- A nut for the end of a hollow motor shaft. It clamps a brake hub and bearing, and carries an encoder ring and a small bearing. 900 a year.
- Heights in mm above the brake hub's end face:
  - shaft: 23.99 ground stub to 4; thread M21 × 0.5 from 5 to 8.3
  - brake round it: 32 bore, up to 11.5, standing still
  - bearing outer ring, 23 × 4, at 9.3–13.3; it turns with the nut
  - motor encoder ring, 50 × 38 × 2, top face at 18.7
  - output encoder ring inside that, 30 diameter, 13.7–18.7, turning separately; two M2 set screws at 15.3, 90° apart, need a key from outside
- Sensors read both rings from above, 1.8 away.
- 3,030 rpm; hand tools only.

Both rings must run true beside each other, so the hub centres on the ground stub with a 24 mm pilot; the fine thread only pulls. Pilot and thread are turned in one chucking from 6061 bar.

A 30.5 mm neck passes the standing brake with 0.75 mm all round. Above the brake it widens to a 42 mm cup, whose underside clears it by 0.5 mm. The cup's 37.96 mm step centres the motor ring, and its 31 mm bore leaves 0.5 mm round the output ring. The rim ends 0.3 mm below the rings' faces, clear of the sensors.

The bearing seat is 22.988 mm, because that outer ring turns and would creep in a loose seat. Two 3 mm notches, 90° apart, take the spanner and also let the key reach the output ring's set screws.

The part in CadQuery (millimetres):

```python
"""Large encoder hub. The motor shaft's nut: centred on the ground stub, it clamps brake hub and rear bearing, and unscrews with the motor's encoder ring
and the wire tube's bearing. Its notches take the spanner, and the key for the output ring's set screws.
Drawn at its height in the joint: the brake hub's end face is at z = 95.5, and z runs up toward the sensors"""

import cadquery as cq

SLIP = 0.04
TUBE_BEARING_GRIP = 0.012  # on its turning outer ring only
READER_GAP = 1.8
MOTOR_RING_T = 2
OUTPUT_RING_T = 5
RING_COLLAR = 0.4
TUBE_BEARING_W = 4
HUB_PITCH, HUB_THREAD_L, HUB_NOTCH, BRAKE_HUB_H = 0.5, 3.3, 3, 4.5
SET_SCREW_ANGLES = (0, 90)

case_top = 86
stub_d, hub_thread = 24, 21
plate_t, pillar = 5, 25
brake_h, brake_bore = 16, 32
tube_bearing_d, ring_bore, output_ring_d = 23, 38, 30

plate_top = case_top + plate_t
board = plate_top + pillar
tube_top = board - READER_GAP
ring_foot = tube_top - OUTPUT_RING_T
hub_top, hub_floor = tube_top - 0.3, ring_foot - RING_COLLAR - TUBE_BEARING_W
hub_start = plate_top + BRAKE_HUB_H
shaft_end = hub_floor - 1
thread_start = shaft_end - HUB_THREAD_L

finished = True

neck, cup, seat, core = brake_bore - 1.5, ring_bore + 4, tube_bearing_d - TUBE_BEARING_GRIP, hub_thread - HUB_PITCH * (not finished)
under, floor, step, relief = plate_top + brake_h + 0.5, ring_foot - RING_COLLAR, tube_top - MOTOR_RING_T, hub_thread + 0.6
lead = 0.3

# (radius, z), with the lead-in chamfers drawn in
profile = [
    (stub_d / 2, hub_start + lead), (stub_d / 2 + lead, hub_start),
    (neck / 2 - lead, hub_start), (neck / 2, hub_start + lead),
    (neck / 2, under),
    (cup / 2 - lead, under), (cup / 2, under + lead),
    (cup / 2, step - lead), (cup / 2 - lead, step),
    ((ring_bore - SLIP) / 2, step),
    ((ring_bore - SLIP) / 2, hub_top - lead), ((ring_bore - SLIP) / 2 - lead, hub_top),
    ((output_ring_d + 1) / 2 + lead, hub_top), ((output_ring_d + 1) / 2, hub_top - lead),
    ((output_ring_d + 1) / 2, floor),
    (seat / 2 + lead, floor), (seat / 2, floor - lead),
    (seat / 2, hub_floor),
    (relief / 2, hub_floor), (relief / 2, hub_floor - 0.5),
    (core / 2, hub_floor - 0.5), (core / 2, thread_start + 0.2),
    (stub_d / 2, thread_start + 0.2),
]
hub = cq.Workplane("XZ").polyline(profile).close().revolve(360, (0, 0, 0), (0, 1, 0))

if finished:
    notch = cq.Workplane("XY", origin=(0, 0, ring_foot)).box(cup, HUB_NOTCH, OUTPUT_RING_T, centered=(False, True, False))
    for angle in SET_SCREW_ANGLES:
        hub = hub.cut(notch.rotate((0, 0, 0), (0, 0, 1), angle))

result = hub
```
